A mower's blade disc hangs on the end of its motor's shaft. Design the piece between them.

Heights count up from the blades' underside.

- Shaft: 8 mm, pointing down, its end at 9, chamfered by 0.4 mm of radius over 1 mm of length; a flat 3.5 from the axis over the last 11 mm; an M4 thread in the end.
- Disc: 2.5 thick at its middle, from 6 to 8.5, with a 14.1 mm hole and three 4.5 mm holes on a 28 mm circle.
- The motor's seal housing, 27 mm across, comes down to 21.5.
- Speed 3100 rpm, torque 0.28 N m peak, reversing.
- If a blade is lost, 25 N turns with the disc.
- The disc is 190 mm across and must run true; it comes off from below for service.
- Wet grass and sap. Yearly need: 20,000.

Runout decides this part. An error of 0.02 mm across the disc's seat grows to 0.1 mm at a rim of 190 mm when the seat is 36 mm wide, so the flange gets that width. Turning from bar holds bore, spigot and seat true to each other better than a moulding would. Aluminium 6061 cuts fast, resists wet grass and keeps the hub to about 18 g.

The bore is blind, 11 mm deep, with a 3 mm floor. A screw through the floor into the shaft's end draws the hub home against it. A set screw at height 17 bears on the flat and keeps the hub from turning on the shaft either way.

A spigot just under 14 mm centres the disc. The flange is 5.5 mm thick and tapped M4 in three places, so the disc comes off from below while the hub stays on. The boss ends at 20, which is 1.5 mm short of the seal housing.

CAD program (OpenSCAD, mm):

```openscad
// Disc hub. A screw through its floor draws it onto the shaft's end; the set screw bears on the flat.

$fn = 96;

CLEAR = 4.5;
DISC_SEAT = [6, 8.5];
HUB_PCD = 28;
// diameters and the heights of their tops
HUB_PILOT_D = 14;
HUB_FLANGE = [36, 14];
HUB_BOSS = [18, 20];
HUB_FLOOR_Z = 9;
SET_SCREW_Z = 17;
BLADE_SHAFT_D = 8;

function polar(radius, count, first = 0) =
    [for (k = [0 : count - 1]) let (a = first + 360 * k / count) radius * [cos(a), sin(a)]];

HUB_SCREWS = polar(HUB_PCD / 2, 3, 60);

// [r, z] from the pilot's end, round the outside, to the end of the boss.
function hub_profile() =
    let (
        low = DISC_SEAT[0], seat = DISC_SEAT[1],
        spigot = HUB_PILOT_D / 2 - 0.03,
        flange = HUB_FLANGE[0], flange_z = HUB_FLANGE[1],
        boss = HUB_BOSS[0], top = HUB_BOSS[1],
        c = 0.5
    )
    [
        [spigot - c, low], [spigot, low + c], [spigot, seat],
        [flange / 2 - c, seat], [flange / 2, seat + c],
        [flange / 2, flange_z - c], [flange / 2 - c, flange_z],
        [boss / 2, flange_z], [boss / 2, top - c], [boss / 2 - c, top]
    ];

module hub() {
    bore = BLADE_SHAFT_D / 2;
    top = HUB_BOSS[1];
    floor_z = HUB_FLOOR_Z;
    hole = CLEAR / 2;

    difference() {
        rotate_extrude()
            polygon(concat(
                [[hole, DISC_SEAT[0]]],
                hub_profile(),
                [
                    [bore + 0.5, top], [bore, top - 0.5],
                    [bore, floor_z + 0.6], [bore - 0.1, floor_z + 0.6],
                    [bore - 0.1, floor_z], [hole, floor_z]
                ]
            ));
        for (p = HUB_SCREWS)
            translate(p) cylinder(d = 4, h = top);
        translate([0, 0, SET_SCREW_Z])
            rotate([0, 90, 0]) cylinder(d = 4, h = 12);
    }
}

hub();
```
